Above the wheels of a heavy carrier the side wall is only 155 mm deep. A longitudinal member must stiffen it there and support the deck's outer part.

Datum: x from the vehicle's centreline, y from mid-length, z from the ground, in mm.
- Side wall's inner face x 994; deck underside z 690. Body inside length 6,988.
- Supporting plates at y ±1,540 and ±2,620 offer a seat at z 535 and an edge at x 880.
- Tyres rise to z 526; nothing may hang below 535.
- At y ±2,080 a steering gear sweeps past x 880: up to 253 from the axle towards +y, z 598 to 628, plus 23 up or down.
- A hand must reach nuts on the wall between y -300 and 80.
- At the ends, keep clear of a stop button at x 920, z 635, which reaches in to y -3,460 and takes its nut from inside, and of a cable through the wall at y 3,460, z 545.
- Load: 22 kN spread along the length.
- 24 a year.

An open strip would twist under the deck's edge. A folded angle, 114 × 155 mm, closes a box with the wall and deck and needs only one bend. It runs 6,800 mm in one piece across all four supports.

The material is 6 mm S355, laser cut and folded to a 12 mm inside radius. Over each wheel, between supports 1,080 mm apart, 22 kN over 6.8 m makes only about 0.5 kNm, so welding and the openings matter more than strength.

The upright leg has a 660 mm window at each axle, from z 560 to 673. With the gear at its extremes, 15 mm stays free below and 22 mm above. A third window, from y -340 to 120, lets a hand reach the wall's nuts. All three have R20 corners and leave the bend uncut. But their lower edges lie only 7 mm from it, within the opening of the folding die, and the bend would bulge there if they were already open. So the laser only marks the windows, and they are plasma cut after folding. Sharp edges would cut a hand that goes through the third, or round one of the girder's ends to the stop button's nut. So the edges of all three windows and of both ends are broken by 0.3 mm on both faces, before the girder is welded in.

The model, in CadQuery:

```python
"""Girder. Here x runs along the vehicle, like the brief's y; y runs inward from the side wall's inner face (the brief's x 994), and z up from the seat (its z 535)."""

import cadquery as cq

EDGE_BREAK = 0.3  # chamfer on cut edges that a hand meets
HALF_W = 1000
DECK_Z = 700
DECK_T = 10
WALL = 6
UNDER = DECK_Z - DECK_T
INNER_W = HALF_W - WALL
AXLE_Y = 2080
ARCH_Z = 535
GIRDER_X, GIRDER_L, GIRDER_R = 880, 6800, 12
SWING_WINDOW, BUTTON_WINDOW = (660, 25, 138), (-340, 120)


def angle_section(leg, rise, t, r):
    """A bent edge in the YZ plane: flat from y = 0 to leg, and up to z = rise there."""
    return (
        cq.Workplane("YZ")
        .moveTo(0, 0)
        .lineTo(leg - t - r, 0)
        .tangentArcPoint((leg, t + r), relative=False)
        .lineTo(leg, rise)
        .lineTo(leg - t, rise)
        .lineTo(leg - t, t + r)
        .tangentArcPoint((leg - t - r, t), relative=False)
        .lineTo(0, t)
        .close()
    )


leg, rise = INNER_W - GIRDER_X, UNDER - ARCH_Z
length, low, high = SWING_WINDOW
girder = angle_section(leg, rise, WALL, GIRDER_R).extrude(GIRDER_L / 2, both=True)

windows = [(y - length / 2, y + length / 2) for y in (AXLE_Y, -AXLE_Y)]  # the sectors swing through these
windows.append(BUTTON_WINDOW)
for x0, x1 in windows:
    window = (
        cq.Workplane("XZ", origin=((x0 + x1) / 2, leg, (low + high) / 2))
        .rect(x1 - x0, high - low)
        .extrude(WALL)
        .edges("|Y")
        .fillet(20)
    )
    girder = girder.cut(window)

ends = girder.faces("<X or >X").edges().filter(lambda e: e.Length() > 2 * WALL)  # without the short ones at wall and deck
window_rims = girder.faces("|Y").edges(
    cq.selectors.BoxSelector(
        (1 - GIRDER_L / 2, 0, low - 1), (GIRDER_L / 2 - 1, leg + 1, high + 1)
    )
)
girder = girder.newObject(ends.vals() + window_rims.vals()).chamfer(EDGE_BREAK)

result = girder
```
